Cover the live tabs of a battery pack, 192 V, so that nobody touches them while handling it. We build 8,000 packs a year.

Measure from the tray's underside, its centreline (right positive) and its front edge. The blocks fill x = −53 to 41, y = 32.5 to 642.5, z = 8.5 to 268.5. Tabs and leads lie at their right. The tray's pocket is 127 mm wide, from y = 27.5 to 647.5 at its rim at z = 41, and about 1 mm smaller each way at its floor at z = 8.5.

Straps 25 mm wide go over the top and down both sides of the blocks, at y = 108, 261, 414 and 567, and hold the cover down.

The front carries a plug, 36 x 48 mm, and a fuse holder, 26 x 80 mm. Each has two 3 mm fixing holes, 56 and 88 mm apart. Two leads come out to them from the right of the blocks. Nothing may rise above z = 275. Flame-retardant material.

Top, sides and rear only keep fingers out, as the blocks carry the cover and the straps hold it. A thin sheet is enough there: 1 mm flame-retardant polycarbonate, cut on a steel-rule die and folded hot. Moulding a box 618 mm long and 255 deep would need a thicker wall to fill.

It is 124 mm wide, so it drops into the tray's pocket with 1.5 mm at each side. Its top lies on the blocks, and its skirt ends at z = 14.5. That is 26.5 mm below the rim, so no gap opens to the tabs, and 6 mm above the floor, so the blocks alone set its height.

Eight slots in the top, 4 x 27 mm, let the straps down beside the blocks. The front has four rivet holes for plug and fuse, side by side just above mid-height, four more for the corners of a stiffening plate, and an 8 x 22 mm opening at the right for the leads. Corners stay open for folding.

The plate is there because the sheet alone is too weak for the plug. Parting the plug takes some 50 N, and a bare front would bow out by 28 mm or more, which opens the corners to live tabs: even with its ends clamped and the holders taken as stiff, it has only 12 x 2,300 MPa x 10 mm⁴ x (1/61³ + 1/79.5³) = 1.8 N/mm. The plate is 3 mm FR4 and lies on the front's outside, under plug and fuse. It covers x = −60 to 48, so that the leads stay clear, and z = 47 to 267. That leaves 6 mm above the tray's rim, as much as the skirt has above the floor, so the blocks still set the cover's height.

Held at its corners, the plate bows by 50 N x (208 mm)³ / (48 x 18,000 MPa x 243 mm⁴) = 2.1 mm. With up to 1 mm of play behind the tray's rim, and about as much give in the sheet beyond the rivets, the front moves some 4 mm, too little for a finger.

The plate is a piece of its own, asked of the pack's designer: 108 x 220 x 3 mm, with the front's eight rivet holes, the outer four 6 mm in from its edges. Plug and fuse stand 3 mm further out on it, and their rivets must be 3 mm longer. No pack may be built without the plate, as the bare front opens to live tabs.

The part in FreeCAD (millimetres):

```python
"""Battery hood. Lies on the blocks, with its skirt inside the tray.

Origin at the middle of the hood's front, level with the skirt's lower edge:
28.5 behind the tray's front edge and 14.5 above the tray's underside.
"""

import FreeCAD as App
import Part
from FreeCAD import Vector

SKIN = 1
BLOCK, BLOCK_X, BLOCK_PITCH, HOOD, STRAP = (94, 151, 65), -6, 153, (124, 618, 255), (25, 1.5)
PACK_PLUG, PACK_FUSE, PACK_X, PACK_Z, EAR = (36, 48, 16), (26, 80, 22), (-22, 25), 150, 8
PACK_RIVETS = [
    (x, PACK_Z + side * (size[1] + EAR) / 2)
    for x, size in zip(PACK_X, (PACK_PLUG, PACK_FUSE))
    for side in (-1, 1)
]
# corners of the 3 mm FR4 plate that stiffens the front, a piece of its own
PLATE_RIVETS = [(x, z) for x in (-54, 42) for z in (38.5, 246.5)]


def bent_block(width, length, height, radius):
    """Block standing on z = 0, its two top edges along y rounded."""
    block = Part.makeBox(width, length, height, Vector(-width / 2, -length / 2, 0))
    edges = [
        e
        for e in block.Edges
        if e.CenterOfMass.z > height - 0.01 and abs(e.CenterOfMass.x) > 0.01
    ]
    return block.makeFillet(radius, edges)


def fold(width, length, height, t):
    """Sheet of thickness t folded down on both sides along y; the inside radius is t."""
    return bent_block(width, length, height, 2 * t).cut(
        bent_block(width - 2 * t, length, height - t, t)
    )


width, length, height = HOOD
sides = fold(width, length - 4, height, SKIN)
ends = fold(length, width - 4, height, SKIN).rotated(Vector(0, 0, 0), Vector(0, 0, 1), 90)
hood = sides.fuse(ends).removeSplitter().translated(Vector(0, length / 2, 0))

# the leads come out beside the blocks
hood = hood.cut(Part.makeBox(8, SKIN, 22, Vector(width / 2 - 10, 0, 58)))

# strap slots
slot_x, slot_y = 4, STRAP[0] + 2
slots = [
    Part.makeBox(
        slot_x,
        slot_y,
        6,
        Vector(
            BLOCK_X + i * (BLOCK[0] + STRAP[1]) - slot_x / 2,
            length / 2 + j * BLOCK_PITCH - slot_y / 2,
            height - 6,
        ),
    )
    for i in (-0.5, 0.5)
    for j in (-1.5, -0.5, 0.5, 1.5)
]
hood = hood.cut(slots)

# rivet holes
holes = [
    Part.makeCylinder(3.2 / 2, 4, Vector(x, 0, z), Vector(0, 1, 0))
    for x, z in PACK_RIVETS + PLATE_RIVETS
]
hood = hood.cut(holes)

result = hood.removeSplitter()
Part.show(result)
```
